- Holds an upright cable trough beside a robot column, at one of three heights. Datum: the column's axis, x to the rear, y to the side.
- It is welded to the column's side wall, a flat face at y = 126 that reaches forward to x = -225.
- The trough's back lies at y = 209, centred on x = -430. Two M6 screws come through it from the column's side, at x = -445 and -395.
- A carriage and bellows travel past. They fill the space from x = -345 to -235 out to y = 192, and a grease nipple on the carriage reaches back to x = -219.
- On the outer side the robot's forearm folds back past the lower two stays. Its near side then runs from x = -457, y = 260 to x = -367, y = 341.
- Trough, chain and cables weigh about 10 kg; one stay must bear all of it, 100 N.
- Painted, indoors, in food dust.
- 90 a year.

The stay has to reach round the path of the carriage, so it is a flat hook: out from the wall, then forward behind the trough. Laser-cut S235 plate gives that shape in one piece, with no bend or joint.

It lies level, 12 mm thick. The thickness leaves 3 mm of steel on each side of the M6 threads, which are tapped 12 mm deep into its edge. The arm is 45 mm wide. With 100 N at the trough's middle, 240 mm from the inner corner, it sees 100 x 240 x 6 / (45 x 12²) = 22 MPa.

The root is 100 mm long, from x = -190 to -90. That keeps it 45 mm behind the bellows, and the arm's inner edge at y = 209 passes them with 17 mm to spare. A 15 mm radius eases the inner corner, where the bending is greatest. Toward its tip the arm narrows from 45 to 24 mm, which keeps it 20 mm clear of the folded forearm.

The model, in build123d:

```python
"""Trough stay."""

import math
from build123d import *

PITCH = {4: 0.7, 5: 0.8, 6: 1, 8: 1.25, 10: 1.5, 12: 1.75, 16: 2, 20: 2.5}
LEAD_IN = 0.5
COLUMN_INSIDE = 240
WALL_T = 6
INSIDE_Y = COLUMN_INSIDE / 2
SIDE_Y = INSIDE_Y + WALL_T
FRAME_T = 2
CHAIN_X = -430
CHAIN_T = 40
CHAIN_R = 125
CHAIN_Y = 57
CHAIN_PAD = 5
STAY_T = 12
TROUGH_Y = CHAIN_Y + CHAIN_R + CHAIN_T / 2 + CHAIN_PAD
NEAR = (0, -1, 0)
STAY_BOLTS = (-15, 35)


def outline(points, plane=Plane.XY):
    """A closed sketch through corners (x, y), or (x, y, radius) where they are rounded."""
    spots = [Vector(p[0], p[1]) for p in points]
    ends = []
    for k, point in enumerate(points):
        here = spots[k]
        back, ahead = (spots[k - 1] - here).normalized(), (spots[(k + 1) % len(spots)] - here).normalized()
        radius, half = point[2] if len(point) > 2 else 0, math.radians(back.get_angle(ahead)) / 2
        reach = radius / math.tan(half)
        crest = here + (back + ahead).normalized() * (radius / math.sin(half) - radius) if radius else None
        ends.append((here + back * reach, crest, here + ahead * reach))
    with BuildSketch(plane) as sketch:
        with BuildLine():
            for k, (start, crest, end) in enumerate(ends):
                if (start - ends[k - 1][2]).length > 1e-6:
                    Line(ends[k - 1][2], start)
                if crest:
                    ThreePointArc(start, crest, end)
        make_face()
    return sketch.sketch


def half_section(steps, edge=LEAD_IN):
    """The sketch to revolve, from corners (diameter, z) counter-clockwise; outside corners get a chamfer."""
    spots = [Vector(d / 2, z) for d, z in steps]
    points = []
    for k, here in enumerate(spots):
        back, ahead = (spots[k - 1] - here).normalized(), (spots[(k + 1) % len(spots)] - here).normalized()
        sharp = here.X > 0 and ahead.cross(back).Z > 0.99
        points += [here + back * edge, here + ahead * edge] if sharp and edge else [here]
    return outline([(p.X, p.Y) for p in points], Plane.XZ)


def facing(points, way):
    return [Plane(p, z_dir=way).location for p in points]


def tap(points, way, size, depth, reamed=False):
    """Blind threads or reamed holes, with the drill's run-out and point."""
    core, deep = (size - 0.25, depth + 0.5) if reamed else (size - PITCH[size], depth + 3 * PITCH[size])
    with BuildPart() as tool:
        revolve(half_section([(0, -deep - 0.3 * core), (core, -deep), (core, -depth), (size, -depth), (size, 0), (0, 0)], 0), Axis.Z)
    with Locations(*facing(points, way)):
        add(tool.part, mode=Mode.SUBTRACT)


back = TROUGH_Y + FRAME_T
tip = CHAIN_X + STAY_BOLTS[0] - 12
with BuildPart() as stay:
    extrude(outline([(-90, SIDE_Y), (-90, back + 45, 60), (tip + 90, back + 45, 60), (tip, back + 24), (tip, back), (-190, back, 15), (-190, SIDE_Y)]), STAY_T)
    tap([(CHAIN_X + x, back, STAY_T / 2) for x in STAY_BOLTS], NEAR, 6, 12)

result = stay.part
```
